This sheet is the front wall of a hot baking tunnel, at up to 260 °C. It also holds the insulation between the tunnel and the oven's outer front.

Datum: the wall's tunnel side, at the top of the tunnel floor, mid-width.
- Floor: a flat sheet at height 0, welded to this wall.
- Roof: its front flange stands against the tunnel side from 338 to 369 mm up, and is welded there.
- Outer front panel: its side flanges are 503.6 mm apart inside. Eight 4.2 mm tapping screws come through them and bite in this wall, 12 mm forward of the datum, at heights 22, 66, 272 and 316 mm.
- Insulation: a slab 20 mm thick and 488 mm wide, in front of the wall.
- Casing over the slab: a 0.8 mm sheet, its outer face 22 mm forward, ending 2.4 mm above the floor. Its lower edge must be held.

Yearly need: 1,500.

One sheet can be wall, screw flange and shelf for the slab, so no separate brackets are needed. It is 430 stainless, 1.2 mm, laser cut and folded: 430 stands dry heat at 260 °C and costs less than 304.

- **Wall:** 503.6 mm wide, to fit between the panel's flanges, and up to 369.2 mm, to take the weld to the roof's flange.
- **Sides:** folded 25 mm forward. The eight 3.2 mm pilot holes lie about halfway along them.
- **Foot:** a shelf 23.5 mm deep lies on the floor. It takes the weld and carries the slab.
- **Lip:** the shelf's front edge turns up 10 mm. Its inner face stands 0.3 mm ahead of the casing, so the casing drops in behind it and needs no screws there.
- **Corners:** the shelf is 494 mm wide, which keeps its folds clear of the side flanges.

The model, in FreeCAD:

```python
"""Front wall."""

import FreeCAD as App
import Part
from FreeCAD import Vector

T = 1.2
THIN = 0.8
PILOT = 3.2
LAP = 15  # height of the bottom fold's upright, which is one sheet with the wall
SLIP = 0.3
WIDTH = 509
SIDE = WIDTH / 2 - T - SLIP
INNER = SIDE - T
MID, TUNNEL = 326, 338  # the tunnel's middle and clear height
FLOOR_Z, ROOF_Z = MID - TUNNEL / 2, MID + TUNNEL / 2
FRONT_Y = 29
WOOL = 30
FRONT_WOOL = 20
WALL_TOP, CASING_Y = ROOF_Z + T + WOOL, FRONT_Y - T - FRONT_WOOL - THIN  # the wool casing; cooling air passes outside it
PLUG_Z = 125
STUD_YS = (17, 478)
BRACKET_PITCH = 44
BOTH = (-1, 1)
X, Y, Z = Vector(1, 0, 0), Vector(0, 1, 0), Vector(0, 0, 1)

BRACKET_SCREWS = [
    (STUD_YS[0] - FRONT_Y, MID - FLOOR_Z + k * PLUG_Z + s * BRACKET_PITCH / 2) for k in BOTH for s in BOTH
]


def block(origin, length, depth, height):
    """A block centred in x that rises from its origin towards +y and +z."""
    x, y, z = origin
    return Part.makeBox(length, depth, height, Vector(x - length / 2, y, z))


def round_edges(solid, radius, along, side):
    """Fillet the edges parallel to one direction that lie furthest towards a side."""
    edges = [e for e in solid.Edges if e.tangentAt(e.FirstParameter).cross(along).Length < 1e-6]
    far = max(e.CenterOfMass.dot(side) for e in edges)
    return solid.makeFillet(radius, [e for e in edges if e.CenterOfMass.dot(side) > far - 1e-4])


lip_y = CASING_Y - SLIP - T - FRONT_Y

# the wall with its two side flanges
depth = FRONT_Y - 4
height = WALL_TOP - FLOOR_Z - 2 * T
wall = round_edges(block((0, -depth, 2 * T), 2 * INNER, depth, height), 2 * T, Z, Y)
wall = wall.cut(round_edges(block((0, -depth, 2 * T), 2 * (INNER - T), depth - T, height), T, Z, Y))

# the bottom fold, with a lip at the front and an upright that merges with the wall
length = 2 * INNER - 8 * T
bottom = round_edges(block((0, lip_y, 0), length, -lip_y, LAP), 2 * T, X, -Z)
bottom = bottom.cut(round_edges(block((0, lip_y + T, T), length, -lip_y - 2 * T, LAP - T), T, X, -Z))
bottom = bottom.cut(block((0, lip_y, 10), length, T, LAP - 10))

# pilot holes for the front panel's screws, through both side flanges
screws = [Part.makeCylinder(PILOT / 2, WIDTH, Vector(-WIDTH / 2, y, z), X) for y, z in BRACKET_SCREWS]

result = wall.fuse(bottom).cut(screws).removeSplitter()
Part.show(result)
```
